- Holds the two bearings of a robot's arm shaft and encloses the clutch that drives it.
- Datum: the shoulder beam's face, on the arm's axis; distances run outward.
- Beam: 3 mm sheet with four 4.5 mm holes on a 62 mm circle, at 45°, and two 3.1 mm dowel holes on the same circle, level with the axis. Two 4.5 mm screw heads stand 2.5 mm out of its face, 20.5 mm below the axis and 13 mm to either side.
- Clutch: 42 mm across, turning, from 1 to 30 mm. The fitter must see its tab engage at 22 mm.
- Bearings: 20 × 37 × 9 mm, at 30 to 39 and 54 to 63 mm.
- A 32 mm ring magnet turns at 47 mm. An M8 threaded probe reads it from below, 1 mm away.
- At 63 mm a cover disc with four 3.4 mm holes on a 58 mm circle, at 45°, lies on the end.
- An 8 mm stop pin stands 13.5 mm out of that end, 29.5 mm above the axis, and takes up to 815 N near its tip.
- Sideways tug on the arm: 24 N m.
- A fixed ring of 100 mm bore surrounds the outer end.
- 600 a year.

Everything lies round one axis, so this is a turned piece, in 6061-T6: 72 mm across and 63 mm long.

The clutch gets a 54 mm bore, 30 mm deep, which also clears the beam's two screw heads by 0.5 mm. Two 37 mm seats follow, with a 33.5 mm bore between them whose ledges stop both outer rings. The bearings' centres are 24 mm apart, so the tug puts 24 / 0.024 = 1,000 N on each. One seat is cut from each end; for the second the piece sits in bored soft jaws, to keep the two in line.

The 72 mm outside follows from the fixings. At the beam, M4 threads and dowel seats fit in the wall beside the clutch. At the other end the stop pin is pressed into a hole reamed 17 mm deep, with 7 mm of metal toward the bearing and 2.5 mm outside.

A threaded hole below takes the probe, and a 10 mm hole in the side shows the clutch's tab.

The part in build123d (millimetres):

```python
"""Shoulder housing. z runs outward along the arm's axis from the robot's middle, so the beam's face is at z = 160; y points up."""

from math import cos, radians, sin
from build123d import *

DOWN = (0, 0, -1)
UNDER = (Align.CENTER, Align.CENTER, Align.MAX)


def around(radius, count, start=0):
    return [(radius * cos(radians(start + 360 * k / count)), radius * sin(radians(start + 360 * k / count))) for k in range(count)]


def level(z):
    return Plane.XY.offset(z)


def front_at(y):
    return Plane.XZ.offset(-y)


PITCH = {2.5: 0.45, 3: 0.5, 4: 0.7, 5: 0.8, 6: 1, 8: 1.25}
BEARINGS = {"6904": (20, 37, 9, 25.5), "6806": (30, 42, 7, 34), "688": (8, 16, 5, 10.6)}  # bore, outside, width, inner ring
PIN_SEAT = {3: 2.98, 8: 7.97}  # reamed holes that grip a ground pin or a bush
THIN_SHEET = 2
BEAM_X = 160
SHOULDER_R, SHOULDER_SCREWS, SHOULDER_DOWELS, SHOULDER_END = 36, around(31, 4, 45), around(31, 2), 223
SHOULDER_BEARING_XS, SHOULDER_SPACER, GUARD_SCREWS = (190, 214), 15, around(29, 4, 45)  # rated 3.7 kN at rest, the two bear a sideways tug of 3.7 x 24 = 89 N m
PROBE_X = 207
PROBE_D = 8
STOP_R = 29.5
STOP_D = 8
STOP_DEPTH = 17
STOP_PIN = (0, STOP_R)
SIGHT_HOLE = 10
CLUTCH_X = 178
FRICTION_T = 1


def holes(d, points, depth, on=Plane.XY):
    """Round holes from the plane down, in the part that is being built."""
    with Locations(*[on * Pos(*p) for p in points]):
        Cylinder(d / 2, depth, align=UNDER, mode=Mode.SUBTRACT)


def tapped(d, points, depth, on=Plane.XY):
    """Blind threads, drilled three pitches deeper."""
    holes(d, points, depth, on)
    holes(d - PITCH[d], points, depth + 3 * PITCH[d], on)


def reamed(d, points, depth, on=Plane.XY):
    """Blind seats for pressed pins, ending in the drill's point."""
    holes(PIN_SEAT[d], points, depth, on)
    with Locations(*[on.offset(-depth) * Pos(*p) for p in points]):
        Cone(0, PIN_SEAT[d] / 2, 0.3 * d, align=UNDER, mode=Mode.SUBTRACT)


def flipped(z):
    """The plane at z, looked at from below, with x kept."""
    return Plane((0, 0, z), x_dir=(1, 0, 0), z_dir=DOWN)


def polygon(points, on=Plane.XY, radius=0):
    with BuildSketch(on) as sketch:
        add(Face(Wire.make_polygon(points)))
        if radius:
            fillet(sketch.vertices(), radius)
    return sketch.sketch


def contour(z, steps, side=1, edge=0.5):
    """(radius, z) along steps of (diameter, length) from z upward, with lead-in chamfers. side: 1 for an outside, -1 for a bore."""
    points, radii = [], [d / 2 for d, _ in steps]
    for k, (r, (_, length)) in enumerate(zip(radii, steps)):
        rises = [max(0, side * (r - radii[j])) if 0 <= j < len(steps) else 2 * edge for j in (k - 1, k + 1)] if r else [0, 0]
        (in_low, low), (in_high, high) = [(rise, edge) if 0 < rise < 0.1 else (min(edge, rise / 2),) * 2 for rise in rises]
        points += [(r - side * in_low, z), (r, z + low), (r, z + length - high), (r - side * in_high, z + length)]
        z += length
    return list(dict.fromkeys((round(r, 3), round(z, 3)) for r, z in points))


def lathe_shape(z, outside, bore=(), edge=0.5):
    """The outer and the inner contour of a turned piece."""
    length = sum(step for _, step in outside)
    return contour(z, outside, 1, edge), contour(z, bore, -1, edge) if bore else [(0, z), (0, z + length)]


def section(shape):
    return polygon([*shape[0], *shape[1][::-1]], Plane.XZ)


CLUTCH_END, (SHOULDER_BORE, SHOULDER_WIDTH) = CLUTCH_X + 2 * (THIN_SHEET + FRICTION_T), BEARINGS["6904"][1:3]
CLUTCH_DISC_X = CLUTCH_X + THIN_SHEET + FRICTION_T
SHOULDER_HOUSING = lathe_shape(BEAM_X, [(2 * SHOULDER_R, SHOULDER_END - BEAM_X)], [(54, SHOULDER_BEARING_XS[0] - BEAM_X), (SHOULDER_BORE, SHOULDER_WIDTH), (33.5, SHOULDER_SPACER), (SHOULDER_BORE, SHOULDER_WIDTH)])

with BuildPart() as part:
    revolve(section(SHOULDER_HOUSING), Axis.Z)
    tapped(4, SHOULDER_SCREWS, 11, flipped(BEAM_X))
    reamed(3, SHOULDER_DOWELS, 7, flipped(BEAM_X))
    tapped(3, GUARD_SCREWS, 9, level(SHOULDER_END))
    reamed(STOP_D, [STOP_PIN], STOP_DEPTH, level(SHOULDER_END))
    holes(PROBE_D, [(0, PROBE_X)], SHOULDER_R, front_at(-SHOULDER_R))
    holes(SIGHT_HOLE, [(0, CLUTCH_DISC_X + 1)], 12, Plane.YZ.offset(SHOULDER_R))  # shows the clutch's tab as it engages

result = part.part
```
